Panels that close the unused part of a panelboard's front need something to be screwed to, well forward of the frame. This bracket links them to a side rail.

- Datum: x = 0 is the rail's outer face, x pointing outward; z = 0 is the panels' underside; y = 0 is midway between two panel screws.
- Panels: #10-32 screws from the front at x = -22.5 mm, y = ±52.5 mm. Two panels may meet at y = 0. Their edges are folded back to z = -10.5 mm and run out to x = -1 mm.
- Rail: #10-32 threads in its outer face at z = -168.5 mm, every 35 mm from y = ±17.5 mm.
- Neighbouring parts begin at y = ±70 mm. A panel's far edge, folded back likewise, may hang from y = ±68 mm.
- A hand on a panel may load one screw with 100 N toward the wall.
- The panels are earthed through this part. Nobody can hold a nut behind them.
- Dry air, 40 °C, vibration from a compressor.
- Yearly need: 12,000.

Two panel screws and two rail screws at the same 105 mm spacing suggest one angle, 129 mm wide and 180.5 mm high. Its front flange can't run straight across, because the panels' folded edges may hang in the middle. I cut it into two tabs, 24 mm wide and 81 mm apart. The cut goes 20 mm deep, which leaves 9.5 mm behind the folds.

Each tab has a #10-32 thread in an extruded collar, so no loose nut is needed. Holes of 5.6 mm pass the rail screws. Galvanised sheet stays unpainted and carries the earth.

The tab sets the thickness. A load of 100 N on its screw acts 23.75 mm from the middle of the upright wall: 100 x 23.75 / (24 x 2.5² / 6) = 95 MPa. In 1.5 mm sheet it would be about 260 MPa, and the tab could stay bent.

At 12,000 a year a progressive die pays. It pierces, extrudes and bends the bracket from strip.

CAD program (FreeCAD, mm):

```python
"""Filler bracket. Two tabs, so that the fillers' folded edges pass between them."""

import math
import FreeCAD as App
import Part
from FreeCAD import Vector

SIDES = (1, -1)
ROW = 35  # pole pitch, the unit of the breaker space
CORNER_R = 3  # of cut sheet
UN8_32 = (4.17, 0.794)
UN10_32 = (4.83, 0.794)
CLEAR_10 = 5.6
COLLAR_H = {UN10_32: 2, UN8_32: 1.7}  # of extruded holes, all that the sheet gives: 0.8 to 1 diameter of thread, more than a nut has
PLATE_T = 1.5
FILLER_Z = 286
FILLER_SCREW_X = 203
DECK_Z = FILLER_Z - PLATE_T  # what fillers and covers lie on
FILLER_SCREW_PITCH = 3 * ROW
STEEL_T = 2.5
RAIL_X = 225.5
RAIL_SCREW_Z = 116
BRACKET_FOOT_Z = 104
BRACKET_W = 100
FILLER_TAB = (24, 20)
FILLER_EDGE = 9
OVER = App.Rotation(Vector(1, 0, 0), 180)


def collar(thread, thick):
    """The rim of an extruded hole; it rises from the face of a sheet that thick."""
    return Part.makeCylinder((thread[0] + thick) / 2, COLLAR_H[thread])


def collar_thread(thread, thick):
    """Through sheet and collar."""
    return Part.makeCylinder(thread[0] / 2, thick + COLLAR_H[thread], Vector(0, 0, -thick))


def rail_bracket(top, width, pitch, reach):
    """An angle on a rail's outer face (x = 0), its flange's front at z = 0. It reaches in to reach, which is counted from the panelboard's middle, as RAIL_X is."""
    t = STEEL_T
    foot, tip, y = BRACKET_FOOT_Z - top, reach - RAIL_X, -width / 2
    # the bend has inner radius t and outer radius 2 * t about (-t, -2 * t)
    d = t * math.sqrt(0.5)
    outer_start, outer_end = Vector(t, y, -2 * t), Vector(-t, y, 0)
    inner_start, inner_end = Vector(-t, y, -t), Vector(0, y, -2 * t)
    outer = Part.Arc(outer_start, Vector(-t + 2 * d, y, -2 * t + 2 * d), outer_end).toShape()
    inner = Part.Arc(inner_start, Vector(-t + d, y, -2 * t + d), inner_end).toShape()
    section = Part.Wire([
        Part.makeLine(Vector(t, y, foot), outer_start),
        outer,
        Part.makeLine(outer_end, Vector(tip, y, 0)),
        Part.makeLine(Vector(tip, y, 0), Vector(tip, y, -t)),
        Part.makeLine(Vector(tip, y, -t), inner_start),
        inner,
        Part.makeLine(inner_end, Vector(0, y, foot)),
        Part.makeLine(Vector(0, y, foot), Vector(t, y, foot)),
    ])
    bracket = Part.Face(section).extrude(Vector(0, width, 0))
    corners = [e for e in bracket.Edges
               if e.CenterOfMass.z < foot + 0.01 and abs(e.CenterOfMass.y) > width / 2 - 0.01]
    bracket = bracket.makeFillet(CORNER_R, corners)
    holes = [Part.makeCylinder(CLEAR_10 / 2, 3 * t, Vector(-t, s * pitch / 2, RAIL_SCREW_Z - top), Vector(1, 0, 0))
             for s in SIDES]
    return bracket.cut(holes)


tab, high = FILLER_TAB
bracket = rail_bracket(DECK_Z, FILLER_SCREW_PITCH + tab, FILLER_SCREW_PITCH, FILLER_SCREW_X - FILLER_EDGE)

gap = FILLER_SCREW_PITCH - tab
notch = Part.makeBox(2 * BRACKET_W, gap, 2 * high, Vector(-BRACKET_W, -gap / 2, -high))
notch = notch.makeFillet(CORNER_R, [e for e in notch.Edges if abs(e.Length - 2 * BRACKET_W) < 0.01])
bracket = bracket.cut(notch)

places = [App.Placement(Vector(FILLER_SCREW_X - RAIL_X, s * FILLER_SCREW_PITCH / 2, -STEEL_T), OVER).toMatrix()
          for s in SIDES]
bracket = bracket.fuse([collar(UN10_32, STEEL_T).transformed(p) for p in places])
bracket = bracket.cut([collar_thread(UN10_32, STEEL_T).transformed(p) for p in places])

result = bracket.removeSplitter()
Part.show(result)
```
